A sealed cartridge launcher hangs under a firefighting drone and must come off for reloading. Two of these hold it, one behind the other.

- The launcher is a smooth 70 mm tube of 4.4 kg. It points 9° upward toward the nose.
- Each holder bolts to an upright plate, 4 mm thick, that stands square to the direction of flight. M4 screws come through the plate, 22 mm either side of the launcher's axis and 42 mm below it, the height taken in the middle of the holder's thickness. They reach 8 mm past the plate.
- The two plates' outer faces are 326 mm apart, and the holders sit on those faces.
- Load: half the launcher at 3 g, about 65 N. The shot's recoil has yet to be measured.
- The tube must not be dented or drilled.
- Wet, sooty use; 120 a year.

The plates stand upright but the launcher doesn't, so somewhere 9° must be taken up. I put it in the bore: the ring is flat on its plate and is bored on an angle plate. That avoids wedges and keeps the screws square. The threads run right through, so one form serves both plates.

It is milled from 10 mm 6061 plate. The 8 mm of screw therefore engages fully without coming out at the far face. The outside radius of 40.5 mm leaves 5.5 mm of wall at the sides. Two lobes below carry the M4 threads.

On top, a 2 mm slit and an M4 pinch screw close the ring round the tube without marking it. Loosening that one screw in each ring frees the launcher for reloading, while the rings stay aligned on their plates. The 65 N load is small for this section; grip along the tube has to be proven once the recoil is known.

The model, in CadQuery:

```python
"""Launcher ring, about the launcher's axis at the middle of the ring's thickness; as mounted, +y is down and +z points to the nose."""

from math import acos, atan2, cos, hypot, sin, sqrt
import cadquery as cq

CLEAR = {3: 3.4, 4: 4.5, 5: 5.5, 6: 6.6}
EAR_W, EAR_L, PINCH_OUT, SLIT, RING_BLEND = 16, 11.5, 7, 2, 4.5
LAUNCHER_D = 70
LAUNCHER_RISE = 9
LAUNCHER_RING_R, LAUNCHER_RING_T, LAUNCHER_RING_BOLT = 40.5, 10, (22, 42)
LOBE_R = 5


def ring_plan(radius, bolt):
    """A clamp's outline: the ring and its screw lobes toward +y, inside a taut belt."""
    x, y = bolt
    out = atan2(y, x) - acos((radius - LOBE_R) / hypot(x, y))
    ring_x, ring_y = radius * cos(out), radius * sin(out)
    lobe_x, lobe_y = x + LOBE_R * cos(out), y + LOBE_R * sin(out)
    return (
        cq.Workplane("XY")
        .moveTo(ring_x, ring_y)
        .lineTo(lobe_x, lobe_y)
        .tangentArcPoint((x, y + LOBE_R), relative=False)
        .lineTo(-x, y + LOBE_R)
        .tangentArcPoint((-lobe_x, lobe_y), relative=False)
        .lineTo(-ring_x, ring_y)
        .threePointArc((0, -radius), (ring_x, ring_y))
        .close()
    )


def pinch_ring(plan, radius, thick):
    """The slit body, with its pinch ears toward -y and an M4 pinch screw from +x."""
    ears = (
        cq.Workplane("XY")
        .box(EAR_W, 2 * EAR_L, thick)
        .edges("|Z")
        .fillet(1)
        .translate((0, -radius, 0))
    )
    root_y = -sqrt(radius ** 2 - EAR_W ** 2 / 4)
    roots = cq.selectors.BoxSelector(
        (-EAR_W / 2 - 1, root_y - 1, -1), (EAR_W / 2 + 1, root_y + 1, 1)
    )
    body = plan.extrude(thick / 2, both=True).union(ears).edges(roots).fillet(RING_BLEND)

    slit = cq.Workplane("XY").box(SLIT, 2 * radius, thick).translate((0, -radius, 0))
    screw = cq.Workplane("YZ", origin=(0, -radius - PINCH_OUT, 0))
    return (
        body.cut(slit)
        .cut(screw.circle(CLEAR[4] / 2).extrude(EAR_W))
        .cut(screw.circle(2).extrude(-EAR_W))
    )


launcher = (
    cq.Workplane("XY")
    .circle(LAUNCHER_D / 2)
    .extrude(25, both=True)
    .rotate((0, 0, 0), (1, 0, 0), LAUNCHER_RISE)
)

screw_holes = (
    cq.Workplane("XY")
    .pushPoints([(s * LAUNCHER_RING_BOLT[0], LAUNCHER_RING_BOLT[1]) for s in (1, -1)])
    .circle(2)
    .extrude(LAUNCHER_RING_T, both=True)
)

result = (
    pinch_ring(ring_plan(LAUNCHER_RING_R, LAUNCHER_RING_BOLT), LAUNCHER_RING_R, LAUNCHER_RING_T)
    .cut(launcher)
    .cut(screw_holes)
)
```
